Divers stop our underwater vehicle by pulling a cap off its top. Please design the post that the cap plugs into. Two a year.

It stands on a crosspiece 40 mm wide, held by M3 screws from below at (±31, ±10) from its centre, with 8 mm flanged nuts on top. You have 80 mm of height.

The cap's stem is 20 in diameter and 42 long. A magnet lies 1.6 mm above its lower end. The reed switch, potted in place, is 5 in diameter and 17 long. Its axis should lie 5 mm below the stem's end with the cap home, 12 mm to one side of the stem's axis, and its wires leave forward.

Once pulled, the cap must stay wherever it is let go, over at least 30 mm of travel. An O-ring 19.5 x 2.5 is available. Water mustn't lock the stem in. Someone may lift the vehicle by the post, with 60 N.

The post is a solid ASA block, 47 x 35 and 55 high, printed standing on its foot. The foot is 76 x 40 and 4 thick, so the nuts sit beside the block. Lifting puts 30 N on each side, 5.7 mm out from the flared base: 1.6 MPa.

The well is 20.6 in diameter and 43 deep, 1 mm deeper than the stem, so the cap rests on the post's top. A 3 mm drain near its floor lets water in and out as the stem moves.

The O-ring sits 5 mm below the top, in a groove of 24.4 diameter. That squeezes it 12% on the stem and grips over 36 mm of pull. The groove's roof slopes at 45 degrees, so it prints without support.

The reed's pocket enters from the front, under the well's floor, with 0.5 of play for potting. No opening joins the two.

CAD program (CadQuery, mm):

```python
"""Switch tower."""

import cadquery as cq

M3_CLEAR = 3.4
STRIP_W = 40
PITCH = 20
TOWER_W, TOWER_L, TOWER_H, TOWER_R, TOWER_FOOT_W, TOWER_FOOT_T, TOWER_SCREW_X = 47, 35, 55, 4, 76, 4, 31
WRAP_T, WRAP_HS = 0.3, (37, 19)
SKIRT_T, SKIRT_H = 1.8, 8
WELL_D = 20.6
STEM_D = 20
STEM_L = 42
WELL_GROOVE_D = STEM_D + 4.4
WELL_RING_Z = TOWER_H - 5
REED_D, REED_L, REED_X, REED_Z = 5, 17, -12, 8  # its middle lies 9 ahead of the magnet's axis and 12 beside it: 14 mT along the reed with the cap home, under 1 mT from 27 of pull


def rounded(width, length, radius):
    """A rectangle with rounded corners."""
    return cq.Sketch().rect(width, length).vertices().fillet(radius)


def outline(out):
    """The tower's outline, grown by out."""
    return rounded(TOWER_W + 2 * out, TOWER_L + 2 * out, TOWER_R + out)


floor, groove = TOWER_H - STEM_L - 1, WELL_GROOVE_D / 2
tower = (
    cq.Workplane("XY")
    .placeSketch(rounded(TOWER_FOOT_W, STRIP_W, 3))
    .extrude(TOWER_FOOT_T)
    .faces(">Z")
    .workplane()
    .rarray(2 * TOWER_SCREW_X, PITCH, 2, 2)
    .hole(M3_CLEAR)
)
for k, height in enumerate((TOWER_H, *WRAP_HS)):
    tower = tower.union(cq.Workplane("XY").placeSketch(outline(k * WRAP_T)).extrude(height))
skirt = (
    cq.Workplane("XY", origin=(0, 0, TOWER_FOOT_T))
    .placeSketch(outline(SKIRT_T), outline(WRAP_T).moved(cq.Location(cq.Vector(0, 0, SKIRT_H))))
    .loft()
)
tower = tower.union(skirt)

# the well for the cap's stem
well = cq.Workplane("XY", origin=(0, 0, floor)).circle(WELL_D / 2).extrude(TOWER_H)
tower = tower.cut(well).faces(">Z").edges(cq.selectors.RadiusNthSelector(-1)).chamfer(1)

# the O-ring's groove, roofed at 45 degrees
ring = (
    cq.Workplane("XZ")
    .polyline([
        (groove - 2, WELL_RING_Z - 1.6),
        (groove, WELL_RING_Z - 1.6),
        (groove, WELL_RING_Z + 1.2),
        (groove - 2, WELL_RING_Z + 3.2),
    ])
    .close()
    .revolve(360, (0, 0, 0), (0, 1, 0))
)

# the reed switch's pocket, 0.5 of play for its potting
reed = (
    cq.Workplane("XZ", origin=(0, -STRIP_W / 2, 0))
    .center(REED_X, REED_Z)
    .circle(REED_D / 2 + 0.25)
    .extrude(-(STRIP_W - TOWER_L) / 2 - REED_L)
)

# drain of the well, to the stern
drain = cq.Workplane("XZ").center(0, floor + 2).circle(1.5).extrude(-STRIP_W / 2)

result = tower.cut(ring).cut(reed).cut(drain)
```
